- Carries torque from the first to the second planetary stage of a nutrunner.
- Datum: the front end of the space for it, which is 39.5 mm long between a floor and the end of the motor's pinion.
- Planets: three, 29 teeth, module 0.6, 20 degrees, profile shift -0.4, on 13.5 mm centres, 24 mm wide from the front end.
- Driving cage: a toothed socket from 31 to 39 mm, broached to suit this part, 11.6 mm across its roots.
- Between them it passes through a washer of 12 mm bore.
- Torque: 11.6 N m at stall, at every tightening; 2,260 rpm when free.
- The three planets must share the load.
- Grease lubrication. 100 a year.

Centres of 13.5 mm fix the teeth: 2 × 13.5 / 0.6 - 29 = 16. The profile shift is +0.4, the opposite of the planets', which keeps the centre distance and thickens the small wheel's roots. The tips come to 11.28 mm and pass the washer.

The same teeth run from end to end, 39 mm long. One hobbing pass thus makes both the gear and the coupling for the socket. No bearing holds the part: it floats in the socket and settles between the three planets, which evens out their loads. A total of 0.5 mm end play keeps it from being pinched between floor and pinion; it may touch either, but only lightly.

Each mesh carries 11.6 / 3 / 0.0048 = 800 N at stall, so the flanks must be hard and the core tough: 16MnCr5, case-hardened. Torsion at the 8.6 mm root diameter is 93 MPa.

The torque falls off along the planets' 24 mm, so half of that width counts for the wind-up there: 11,600 × 12 / (80,000 × 532) × 4.8 = 0.016 mm at the pitch circle. The teeth themselves give only about 0.002 mm. Straight teeth would thus carry some three times the mean load at the planets' rear ends. So the teeth have a right-hand helix of 0.03 mm over the 39 mm length, measured at the pitch circle. Along the planets that is 0.03 × 24 / 39 = 0.018 mm, which the wind-up at stall takes out again to within 0.003 mm. The wind-up is steepest at the rear and the helix is even, so the planets' ends still carry more than their middles. Over the socket's 8 mm the helix comes to 0.006 mm, well within the backlash of 0.05 mm, so the socket can be broached straight.

The model, in CadQuery:

```python
"""Sun. z = 0 is its front end, 0.25 mm behind the brief's datum when the end play is halved; z points to the motor."""

import math
import cadquery as cq

EDGE = 0.5  # lead-in chamfer


def polar(radius, angle):
    return radius * math.cos(math.radians(angle)), radius * math.sin(math.radians(angle))


STROKE = 30
SPLINE_L = 26
OUTPUT_AT = 164
MODULE, SHIFT, BACKLASH, FLOAT = 0.6, 0.4, 0.05, 0.25
SUN = dict(module=MODULE, teeth=16, shift=SHIFT)
SUN_D = MODULE * (SUN["teeth"] + 2 + 2 * SUN["shift"])
PLANET_W = 24
FRONT_CHEEK = 8
REAR_CHEEK = 5
CAGE_HUB = (16, 0.5)
WINDOW = (20, PLANET_W + 2 * FLOAT)
OUTPUT_FLOOR = SPLINE_L + STROKE
OUTPUT_WINDOW = OUTPUT_FLOOR + FRONT_CHEEK
OUTPUT_L = OUTPUT_WINDOW + WINDOW[1] + REAR_CHEEK + CAGE_HUB[1]
THRUST = (12, 26, 1)  # AS 1226, between the two cages
STAGE2_AT = OUTPUT_AT + OUTPUT_WINDOW + FLOAT
CARRIER_AT = OUTPUT_AT + OUTPUT_L + THRUST[2] + FLOAT  # the front end of the driving cage, midway in its end play
SUN_L = CARRIER_AT + FRONT_CHEEK - STAGE2_AT
SUN_LEAD = 0.03  # the right-hand helix over the whole length, at the pitch circle; the wind-up at stall takes it out again
SUN_TWIST = math.degrees(SUN_LEAD / (MODULE * SUN["teeth"] / 2))


def flanks(module, teeth, shift, backlash, root, tip, steps=3, turn=0):
    """For each tooth of a 20 degree involute wheel: its two flanks as points, root to tip and tip to root."""
    angle, radius = math.radians(20), module * teeth / 2
    base = radius * math.cos(angle)
    involute = lambda a: math.tan(a) - a
    thickness = module * (math.pi / 2 + 2 * shift * math.tan(angle)) - backlash
    half = lambda r: math.degrees(thickness / (2 * radius) + involute(angle) - involute(math.acos(min(1, base / r))))
    radii = [root / 2 + (tip - root) / 2 * k / (steps - 1) for k in range(steps)]
    middles = [turn + 360 * k / teeth for k in range(teeth)]
    return [([polar(r, middle - half(r)) for r in radii], [polar(r, middle + half(r)) for r in radii[::-1]]) for middle in middles]


def toothed(teeth, z=0):
    """The outline of a wheel, or of the hole that a broach leaves."""
    outline = cq.Workplane("XY", origin=(0, 0, z)).moveTo(*teeth[0][0][0])
    for (rising, falling), (following, _) in zip(teeth, teeth[1:] + teeth[:1]):
        outline = (
            outline.threePointArc(*rising[1:])
            .lineTo(*falling[0])
            .threePointArc(*falling[1:])
            .lineTo(*following[0])
        )
    return outline.close().val()


def hobbed(gear, blank, z=0, turn=0):
    """The outline of what the hob leaves of a blank of this diameter; its tips stand just outside the blank."""
    root = gear["module"] * (gear["teeth"] + 2 * gear["shift"] - 2.5)
    return toothed(flanks(**gear, backlash=BACKLASH, root=root, tip=blank + 0.1, turn=turn), z)


teeth = cq.Solid.makeLoft([hobbed(SUN, SUN_D), hobbed(SUN, SUN_D, SUN_L, SUN_TWIST)], True)

result = (
    cq.Workplane("XY")
    .circle(SUN_D / 2)
    .extrude(SUN_L)
    .faces("<Z or >Z")
    .edges()
    .chamfer(EDGE)
    .intersect(cq.Workplane(obj=teeth))
)
```
